The motor-driven one of two rotors in a five-stage Roots vacuum pump. Positions run along the shaft from the casing's motor-end face toward the gears; mm.

- Chambers: bore 112, at 0-50, 72-99, 121-142, 164-182 and 204-220, joined by 32 bores. The casing is split through both shafts' axes. An equal three-lobe rotor turns oppositely at 80 centres.
- Finished gaps: tips 0.10, between lobes 0.18, necks 0.09, lobes' gear-side faces 0.08. Plating adds 0.01 to each casing surface.
- Bearings, bore 25: fixed at 256-271, floating at -35 to -20. Seal sleeves, bore 25, start at -5 and 241.
- Gear, bore 22, at 271-290, key 6x6x14. Motor core, bore 22, from -191 to -91, key 6x6x40; a spacer, bore 25, follows. Caps with M8 bolts clamp both ends.
- 18 N m peak from the motor; 3,480 rpm.
- Up to 40 K hotter than the iron casing.
- Air, nitrogen, water vapour.
- 1,500 a year.

Shaft and all five sets of lobes are one piece, 479 mm long, so no lobes have to be keyed and phased one by one. Ductile iron expands like the casing. The rotor is sand-cast and turned; lobes and keyseats are milled; journals, necks and the lobes' end faces are ground in one holding. Then it is nickel-plated and balanced. Both ends are masked from the necks outward: 0.01 mm of nickel a side would bring the 25.01 mm journals to 25.03 mm, and k5 ends at 25.011 mm.

The tip circle is 111.76 mm. That leaves 0.12 mm to the bore, and 0.10 mm once both faces are plated.

The rotor is held at the gears and grows toward the motor. At the first stage's far face that is 263 x 40 x 11e-6 = 0.12 mm, which would close an even 0.10 mm gap. That side therefore gets 0.20 mm before plating, falling to 0.12 mm in the last stage.

The shaft steps down from 31.78 to 25 and 22 mm, so everything slides on from its ends. Under the motor's keyseat 18.5 mm remain: 16 x 18,000 / (π x 18.5³) = 14.5 MPa. Each end stops 1 mm short, so that the caps clamp gear and core.

CAD program (CadQuery, mm):

```python
"""Drive rotor. It lies along z, with the gears toward +z; the casing's motor-end face is at z = 36."""

import math
import cadquery as cq

COARSE = {3: 0.5, 4: 0.7, 5: 0.8, 6: 1, 8: 1.25, 10: 1.5, 12: 1.75}
TAP_DRILL = {3: 2.5, 4: 3.3, 5: 4.2, 6: 5, 8: 6.8, 10: 8.5, 12: 10.2}
KEY_W = 6
KEY_SUNK = 3.5
CENTRES, BORE_D, LOBES = 80, 112, 3
TIP_GAP = 0.12
LOBE_GAP = 0.2
END_GAP = 0.1
NECK_GAP = 0.11
GROWTH = (0.1, 0.08, 0.06, 0.04, 0.02)  # more gap toward the motor: the hot rotors grow away from their fixed bearings
STAGE_W, PARTITION, TRANSFER = (50, 27, 21, 18, 16), 6, 10
CASING_X = (36, 272)
STAGES = [(x := CASING_X[0] + sum(STAGE_W[:i]) + i * (2 * PARTITION + TRANSFER), x + w) for i, w in enumerate(STAGE_W)]
PLATE_T = 35
PLATE_X = (CASING_X[0] - PLATE_T, CASING_X[1] + PLATE_T)  # outer faces: motor end, gear end
NECK_BORE = 32
NECK_L = 5
JOURNAL_D = 25
STUB_D = 22
NECK_D = NECK_BORE - 2 * NECK_GAP  # the necks throttle the gas between the stages
TIGHT, EASY = 0.01, -0.02  # on the shafts' diameters: k5 and g6
LEAD_IN = 0.6
SHAFT_THREAD_L = 20
CENTRE_D = 10
GEAR_HUB = 5
GEAR_W = 14
GEAR_KEY_L = 14
GEAR_L = GEAR_HUB + GEAR_W
GEAR_END = PLATE_X[1] + GEAR_L
ADAPTER_T = 20
MOTOR_X = PLATE_X[0] - ADAPTER_T
STACK_AT = 36
STACK_L = 100

GEAR_KEY, MOTOR_KEY = (PLATE_X[1] + 9, GEAR_KEY_L), (MOTOR_X - STACK_AT - STACK_L / 2, 40)  # middle, length


def turned(*points):
    """A profile of (radius, z) revolved about z."""
    return cq.Workplane("XZ").polyline(points).close().revolve(360, (0, 0, 0), (0, 1, 0))


def tap(d, depth, face, way):
    """A blind thread, drilled two pitches deeper, with a centre hole at its mouth."""
    bottom = face + way * (depth + 2 * COARSE[d])
    mouth = (CENTRE_D - d) / 2 / math.tan(math.radians(30))
    return turned(
        (0, face),
        (CENTRE_D / 2, face),  # centre hole
        (d / 2, face + way * mouth),
        (d / 2, face + way * depth),
        (TAP_DRILL[d] / 2, face + way * depth),
        (TAP_DRILL[d] / 2, bottom),
        (0, bottom),
    )


def rotated(point, angle):
    """A point (x, y) turned about the origin, in degrees."""
    x, y = point
    c, s = math.cos(math.radians(angle)), math.sin(math.radians(angle))
    return (x * c - y * s, x * s + y * c)


def lobe_profile(z):
    """Circular tips through the pitch points, and the hollows that the mate's tips sweep out; both stand back by half the gap between the lobes."""
    back = LOBE_GAP / 2
    pitch, tip, half = CENTRES / 2, BORE_D / 2 - TIP_GAP + back, math.pi / (2 * LOBES)
    centre = (tip**2 - pitch**2) / (2 * (tip - pitch * math.cos(half)))
    radius, hollow = tip - centre, []
    for i in range(-12, 13):
        turn = half * math.copysign(abs(i / 12) ** 1.6, i)
        mate = cq.Vector(CENTRES - centre * math.cos(turn), -centre * math.sin(turn))
        point = mate + (cq.Vector(pitch, 0) - mate).normalized() * (radius + back)
        hollow.append(rotated((point.x, point.y), math.degrees(turn)))
    step = 180 / LOBES
    profile = cq.Workplane("XY", origin=(0, 0, z)).moveTo(*rotated(hollow[-1], -step))
    for lobe in range(LOBES):
        at = 360 * lobe / LOBES
        profile = profile.threePointArc(rotated((tip - back, 0), at), rotated(hollow[0], at + step))
        profile = profile.spline([rotated(p, at + step) for p in hollow[1:]], includeCurrent=True)
    return profile.wire()


def shaft_end(face, way, *steps):
    """A stepped shaft from its free end to the lobes, as (radius, z); each step is a diameter and the place where it ends."""
    points = []
    for d, end in steps:
        if not points or d / 2 - points[-1][0] > LEAD_IN:
            points.append((d / 2 - LEAD_IN, face))
        points += [(d / 2, face + way * LEAD_IN), (d / 2, end)]
        face = end
    return points


NECKS, LOBE_SPANS = (CASING_X[0] - NECK_L, CASING_X[1] + NECK_L), [(a + END_GAP + grown, b - END_GAP) for (a, b), grown in zip(STAGES, GROWTH)]
MOTOR_SIDE = ((JOURNAL_D + TIGHT, NECKS[0]), (NECK_D, LOBE_SPANS[0][0]))
GEAR_SHAFT = (GEAR_END - 1, -1, (STUB_D + EASY, PLATE_X[1] - 0.5), (JOURNAL_D + TIGHT, NECKS[1]), (NECK_D, LOBE_SPANS[-1][1]))
DRIVE_ROTOR = ((MOTOR_X - STACK_AT - STACK_L + 1, 1, (STUB_D + EASY, MOTOR_X - STACK_AT + 1), (JOURNAL_D + EASY, PLATE_X[0]), *MOTOR_SIDE),
               GEAR_SHAFT, (GEAR_KEY, MOTOR_KEY))


def rotor(motor_end, gear_end, keys):
    """Five sets of lobes cast in one with their shaft, which lies along z. The gear's keyseat is cut in phase with them."""
    outline = [*shaft_end(*motor_end), *reversed(shaft_end(*gear_end))]
    piece = turned((0, motor_end[0]), *outline, (0, gear_end[0]))
    for a, b in LOBE_SPANS:
        piece = piece.union(lobe_profile(a).extrude(b - a))
    for face, way, *_ in (motor_end, gear_end):
        piece = piece.cut(tap(8, SHAFT_THREAD_L, face, way))
    for middle, length in keys:
        seat = cq.Plane(origin=(0, STUB_D / 2 - KEY_SUNK, middle), xDir=(0, 0, 1), normal=(0, 1, 0))
        piece = piece.cut(cq.Workplane(seat).slot2D(length, KEY_W).extrude(KEY_W))
    return piece


result = rotor(*DRIVE_ROTOR)
```
